A 2.9 kg servo hangs upright in a robot's base and drives the base joint by belt. It needs a mount that lets the belt be tightened.

Datum: the joint's vertical axis, y forward. The motor shaft stands at y −75.3. Its flange is 80 square, with a 70 pilot 2.5 high and four M6 screws on 90 at 45°. The mount goes up from below against two cast shelves with M5 threads at (±44, −21) and (±44, 13); there the room is x ±55, y −38 to 32. The motor must move 4 mm along y.

On the joint axis, a pulley ends 2.5 above the mount. Its screw heads, 46 across their circle, reach 0.5 into the mount's level, and a cable liner passes right through. Peak belt pull is about 320 N. 1,000 a year.

One flat plate can do this: laser-cut S235, 6 thick, tapped in a jig and zinc plated. The thickness gives the M6 motor screws six turns of thread, so no nuts are needed above the plate.

At the shelves it is 106 wide, inside the 110 of room. Behind them it narrows to the motor's own 80. A 70.3 hole takes the motor's pilot.

The four M5 holes are slots with 4 mm of travel along y, so the whole plate slides with its motor until the belt is tight.

Round the joint axis I cut a U, 51 wide and open to the front. It leaves 2.5 beside the pulley's screw heads and still clears them when the plate slides. The cable liner passes through it too. Between the U and the pilot hole 12.6 mm of plate remains, which ties the two arms together.

The part in FreeCAD (millimetres):

```python
"""J1 motor plate."""

import math
import FreeCAD as App
import Part
from FreeCAD import Vector


def ring(pcd, count, first=0.0, about=(0, 0)):
    """A bolt circle: count holes from the angle first."""
    angles = [first + 360 * k / count for k in range(count)]
    return [(about[0] + pcd / 2 * math.cos(math.radians(a)), about[1] + pcd / 2 * math.sin(math.radians(a))) for a in angles]


def grid(du, dv, about=(0, 0)):
    return [(about[0] + a * du / 2, about[1] + b * dv / 2) for a, b in ((-1, -1), (1, -1), (1, 1), (-1, 1))]


CLEAR = {2.5: 2.9, 3: 3.4, 4: 4.5, 5: 5.5, 6: 6.6, 10: 11}
M750_SQUARE, M750_PILOT, M750_PCD, M750_M, M750_HOLES = 80, 70, 90, 6, 4
HAT32_SHAFT = 45
J1_BELT_CENTRES = 75.3
J1_MOTOR_AT = (0, -J1_BELT_CENTRES)
J1_PLATE_T = 6
J1_PLATE_SCREWS, SLIDE = grid(88, 34, (0, -4)), 4


def pierce(points, d):
    return [Part.makeCylinder(d / 2, J1_PLATE_T, Vector(x, y, 0)) for x, y in points]


def slots(points, length, d):
    """Slots along y, length between the centres of their ends."""
    r, h = d / 2, length / 2
    cutters = []
    for x, y in points:
        a, b = Vector(x + r, y - h, 0), Vector(x + r, y + h, 0)
        c, e = Vector(x - r, y + h, 0), Vector(x - r, y - h, 0)
        wire = Part.Wire([
            Part.LineSegment(a, b).toShape(),
            Part.Arc(b, Vector(x, y + h + r, 0), c).toShape(),
            Part.LineSegment(c, e).toShape(),
            Part.Arc(e, Vector(x, y - h - r, 0), a).toShape(),
        ])
        cutters.append(Part.Face(wire).extrude(Vector(0, 0, J1_PLATE_T)))
    return cutters


half, back = M750_SQUARE / 2, J1_MOTOR_AT[1] - M750_SQUARE / 2
right = [(half, back), (half, -44), (53, -31), (53, 24)]
outline = right + [(-x, y) for x, y in right[::-1]]
plan = Part.makePolygon([Vector(x, y, 0) for x, y in outline + outline[:1]])
plate = Part.Face(plan).extrude(Vector(0, 0, J1_PLATE_T))
plate = plate.makeFillet(6, [e for e in plate.Edges if e.BoundBox.ZLength > J1_PLATE_T / 2])

cutters = pierce([J1_MOTOR_AT], M750_PILOT + 0.3)
cutters += pierce(ring(M750_PCD, M750_HOLES, 45, J1_MOTOR_AT), M750_M)
cutters += slots([(0, 20)], 2 * (20 + SLIDE / 2), HAT32_SHAFT + 6)
cutters += slots(J1_PLATE_SCREWS, SLIDE, CLEAR[5])

result = plate.cut(cutters).removeSplitter()
Part.show(result)
```
